Half a turn of a screwdriver from below must lock or free a mower's sliding blade unit. Design the piece that turns.

Datum: the axis of its vertical hole, and the top of the ring that it rests on. The hole is 9.25 mm and runs down to -12, with a recess 12.2 wide and 2.8 deep at its top for a 9 x 2 O-ring. The ring is 26 mm inside and 29 outside. Within it stand a 16 mm centre boss and a stop wall, whose face lies 2 mm beside the axis. The space between them is 5.5 mm deep. The wall is set so that the locked end of the half turn lies 10° past the line to the rack.

The rack's straight teeth, 5 mm apart with 19° flanks, have tips 18 mm from the axis and roots at 23.8. The groove to be entered is centred at +2.2. The unit presses down with 34 N, springs and weight together. Mud and wet grass reach the lower end.

It has to reach deep into a groove and then clear the tips, so I use a disc of 19.5 mm radius set 4 mm off its stem. Toward the rack it reaches 23.4 mm when locked and 15.6 mm when free, 2.4 mm short of the teeth. Its rim is a vee with the rack's 19° flanks, so it finds the groove if the unit stands slightly off height.

The 34 N on that flank pushes the disc back with 34 x tan 19° = 12 N. Ten degrees past centre, this acts 0.7 mm off the axis and turns the disc against its stop, not away from it.

A lug 4 mm wide runs between boss and ring and meets the wall at both ends. The stem takes the O-ring, and below the hole a groove for a 7 mm E-clip. The driver's slot is open at one end and so shows which way it is turned. Moulded acetal slides well; the disc's top is hollowed, with three ribs on the loaded side.

The part in CadQuery (millimetres):

```python
"""Eccentric. Half a turn with a screwdriver, from stop to stop, frees the blade unit; z = 0 is the cam's underside."""

import math
import cadquery as cq

DRAFT = math.tan(math.radians(0.6))  # least taper of a moulded face, mm a mm
STEM_D = 9
VEE = math.tan(math.radians(19))
CAM_R = 19.5
CAM_THROW = 4
CAM_Z = 112
CAM_T = 4.4
LOCK_BOSS_Z = 100
LOCK_LUG_W = 4
LOCK_RING_D = 26

clip, radius, middle = LOCK_BOSS_Z - CAM_Z - 0.1, STEM_D / 2, CAM_T / 2
flat = CAM_R - 0.2 - (middle - 0.25) / VEE
pocket = flat - 2
rise = DRAFT * (CAM_T - middle)

stem = (
    cq.Workplane("XZ")
    .polyline([(0, clip - 4.5), (radius - 0.6, clip - 4.5), (radius - 0.16, clip - 4), (radius - 0.13, clip - 0.95), (3.5, clip - 0.95), (3.5, clip),
               (radius - 0.12, clip), (radius, 0), (radius + rise, middle), (radius, CAM_T), (0, CAM_T)])
    .close()
    .revolve(360, (0, 0, 0), (0, 1, 0))
)
cam = (
    cq.Workplane("XZ", origin=(0, CAM_THROW, 0))
    .polyline([(0, 0), (flat, 0), (CAM_R - 0.2, middle - 0.25), (CAM_R, middle - 0.05), (CAM_R, middle + 0.05), (CAM_R - 0.2, middle + 0.25), (flat, CAM_T),
               (pocket + rise, CAM_T), (pocket, middle), (0, middle)])
    .close()
    .revolve(360, (0, 0, 0), (0, 1, 0))
)
eccentric = cam.union(stem)

rib = (
    cq.Workplane("XY", origin=(flat / 2 + 2.5, 0, middle))
    .rect(flat - 1, 1.9)
    .workplane(offset=CAM_T - middle)
    .rect(flat - 1 - 2 * 0.05, 1.9 - 2 * 0.05)
    .loft(ruled=True)
)
for angle in (60, 90, 120):  # ribs under the load
    eccentric = eccentric.union(rib.rotate((0, 0, 0), (0, 0, 1), angle))

lug = (
    cq.Workplane("XY", origin=(0, LOCK_RING_D / 2 - 2.5, -3))
    .rect(LOCK_LUG_W - 2 * 0.04, 3.8 - 2 * 0.04)
    .workplane(offset=3)
    .rect(LOCK_LUG_W, 3.8)
    .loft(ruled=True)
)
eccentric = eccentric.union(lug)

depth = CAM_T - (clip - 1)
bore = cq.Solid.makeCone(3.4 / 2, 3.4 / 2 + DRAFT * depth, depth, cq.Vector(0, 0, clip - 1), cq.Vector(0, 0, 1))
slot = cq.Workplane("XY", origin=(0, 0.8, clip - 4.5)).rect(1.4, 8).extrude(1.8)  # the slot's open end points toward the rack when it is locked

result = eccentric.cut(cq.Workplane(obj=bore)).cut(slot)
```
